For a desk socket made 30,000 times a year, design the lid that closes a 212 x 65 mm opening in a silver-painted metal surround (y −28 to 37 mm, walls drawn in 2° downward, z 0 at the top) with an even gap, and that swings 45° up about an axis at y 46.5, z −21. The opening's rear edge is eased to let the lid pass: it slopes from z −1 at y 37 up to z 0 at y 40. Steel cheeks with inner faces at x ±93 carry it by M3 screws at y −3 and 21, z −7.5, and two spring legs of 1.7 mm wire, running forward from the axis to y 16.5 at x ±42 with their tops at z −15.8, lift it with a moment of 0.54 N m each. A catch 14 mm wide, z −1.7 to −3.5, reaches in to y −26 and must be pushed aside as a hand shuts the lid with up to 25 N; stops at z −5.1 in the front corners let it sink 0.6 mm below flush.

The lid must match a painted metal surround and carry lugs, ribs and a latch pocket, so it is a zinc die casting, painted silver, with one slide for the pocket.

At 211 x 64 mm it leaves 0.5 mm all round, and its sides follow the opening's 2°. The plate is 2 mm thick with a rim 4.5 mm deep on three sides; the rim's front corners meet the stops. The rear has no rim and thins to 0.6 mm, because that edge rides back over the surround.

The pocket's floor is at z −3.55, only 0.05 mm under the catch, so the lid shuts flush. Below it, a lip with a 30° ramp pushes the catch aside.

Two ribs stiffen the plate. The one at y 21 carries V-notched seats for the spring legs. Each leg presses there with 540 / 25.5 = 21 N. Four tapped lugs, 5.5 mm long, meet the cheeks.

CAD program (CadQuery, mm):

```python
"""Lid."""

import cadquery as cq
from math import radians, tan

DRAFT = 1.5
M3 = 3
OPEN_L, OPEN_FRONT, OPEN_REAR, OPEN_DRAFT = 212, -28, 37, 2
OPEN_Y = (OPEN_REAR + OPEN_FRONT) / 2
WALL, ROOT_R = 2, 0.4  # ribs and walls of the castings
PIVOT_Z = -21
WIRE = 1.7
COIL_R = 4.35
LIFT_XS = [-42, 42]  # where the springs bear on the lid
GAP, LID_T, LID_EDGE, LID_TIP, LID_BEVEL, LID_CHAMFER = 0.5, 2, 4.5, 0.6, 11, 0.3
LID_L, LID_FRONT, LID_REAR = OPEN_L - 2 * GAP, OPEN_FRONT + GAP, OPEN_REAR - GAP
POCKET_W, POCKET_TOP, POCKET_FLOOR, POCKET_DEEP = 15, -1.3, -3.55, 2.2
LIP_W, LIP_UNDER, LIP_LAND, LIP_RAMP = 18, -5.5, 0.3, 30  # the lip that cams the catch aside
LID_SCREW_YS, LID_SCREW_Z, LID_LUG_L = [-3, 21], -7.5, 5.5
LID_RIBS = [(21, 116, 8), (27, 176, 4.5)]  # y, length, depth
CARRIER_L = 189
CARRIER_T = 1.5
CHEEK_X = CARRIER_L / 2 - CARRIER_T


def pair(x, y=0):
    return [(-x, y), (x, y)]


def rounded_rect(length, width, radius):
    return cq.Sketch().rect(length, width).vertices().fillet(radius).reset()


def lid_casting():
    rib_y, seat_z = LID_RIBS[0][0], PIVOT_Z + COIL_R + WIRE / 2
    lid = (
        cq.Workplane("XY", origin=(0, OPEN_Y, 0))
        .placeSketch(rounded_rect(LID_L, LID_REAR - LID_FRONT, 0.6))
        .extrude(-LID_EDGE, taper=OPEN_DRAFT)
        .faces(">Z")
        .edges()
        .chamfer(LID_CHAMFER)
    )

    # hollow underneath, with a rim on three sides
    hollow = (
        cq.Workplane("XY", origin=(0, OPEN_Y + WALL, -LID_EDGE))
        .placeSketch(rounded_rect(LID_L - 2 * WALL, LID_REAR - LID_FRONT, 1))
        .extrude(LID_EDGE - LID_T, taper=5)
    )
    lid = lid.cut(hollow)
    lid = (
        lid.edges()
        .filter(lambda e: abs(e.Center().z + LID_T) < 0.01 and LID_FRONT < e.Center().y < LID_REAR - 1)
        .fillet(ROOT_R)
    )

    # the bevel that lets the rear edge ride over the frame
    bevel = (
        cq.Workplane("YZ")
        .polyline([(LID_REAR, -LID_TIP), (LID_REAR - LID_BEVEL, -LID_EDGE), (LID_REAR, -LID_EDGE)])
        .close()
        .extrude(LID_L / 2, both=True)
    )
    lid = lid.cut(bevel)

    # the lip under the catch pocket
    lip_y = LID_FRONT + LID_T * tan(radians(OPEN_DRAFT)) + (POCKET_DEEP + WALL) / 2
    lip = (
        cq.Workplane("XY", origin=(0, lip_y, -LID_T))
        .rect(LIP_W, POCKET_DEEP + WALL)
        .extrude(LID_T + LIP_UNDER, taper=OPEN_DRAFT)
    )
    lid = lid.union(lip)

    # its ramp
    high = POCKET_FLOOR - LIP_LAND - LIP_UNDER
    ramp = (
        cq.Workplane("YZ", origin=(0, LID_FRONT + 0.1, LIP_UNDER))
        .polyline([(0, 0), (high * tan(radians(LIP_RAMP)), 0), (0, high)])
        .close()
        .extrude(LIP_W / 2, both=True)
    )
    pocket = cq.Workplane("XY", origin=(0, LID_FRONT, POCKET_FLOOR)).box(
        POCKET_W, 2 * POCKET_DEEP, POCKET_TOP - POCKET_FLOOR, centered=(True, True, False)
    )
    lid = lid.cut(ramp).cut(pocket)

    for y, length, depth in LID_RIBS:
        # stiffening rib
        rib = (
            cq.Workplane("XY", origin=(0, y, -LID_T))
            .placeSketch(rounded_rect(length, WALL, 0.6))
            .extrude(-depth, taper=DRAFT)
        )
        lid = lid.union(rib)
    rib_roots = cq.selectors.BoxSelector(
        (-LID_L / 2 + 2 * WALL, LID_RIBS[0][0] - WALL, -LID_T - 0.01),
        (LID_L / 2 - 2 * WALL, LID_RIBS[-1][0] + WALL, -LID_T + 0.01),
    )
    lid = lid.edges(rib_roots).fillet(ROOT_R)

    # lugs for the cheeks' screws
    for screw_y in LID_SCREW_YS:
        for x, y in pair(CHEEK_X - LID_LUG_L / 2, screw_y):
            lug = (
                cq.Workplane("XY", origin=(x, y, -LID_T))
                .placeSketch(rounded_rect(LID_LUG_L, 6.2, 0.8))
                .extrude(-(-LID_T - LID_SCREW_Z + 2.8), taper=1)
            )
            lid = lid.union(lug)

    # seats for the springs' lifting legs, with V notches
    for x in LIFT_XS:
        seat = (
            cq.Workplane("XY", origin=(x, rib_y, -LID_T))
            .rect(8, WALL + 1)
            .extrude(-(-LID_T - seat_z + 2.2), taper=DRAFT)
        )
        notch = (
            cq.Workplane("XZ", origin=(x, rib_y, seat_z))
            .polyline([(-0.5, 0), (-3, -3), (3, -3), (0.5, 0)])
            .close()
            .extrude(WALL, both=True)
        )
        lid = lid.union(seat).cut(notch)
    return lid


lid = lid_casting()
for x, _ in pair(CHEEK_X):
    screw_holes = (
        cq.Workplane("YZ", origin=(x, 0, LID_SCREW_Z))
        .pushPoints([(y, 0) for y in LID_SCREW_YS])
        .circle(M3 / 2)
        .extrude(LID_LUG_L + 1, both=True)
    )
    lid = lid.cut(screw_holes)

result = lid
```
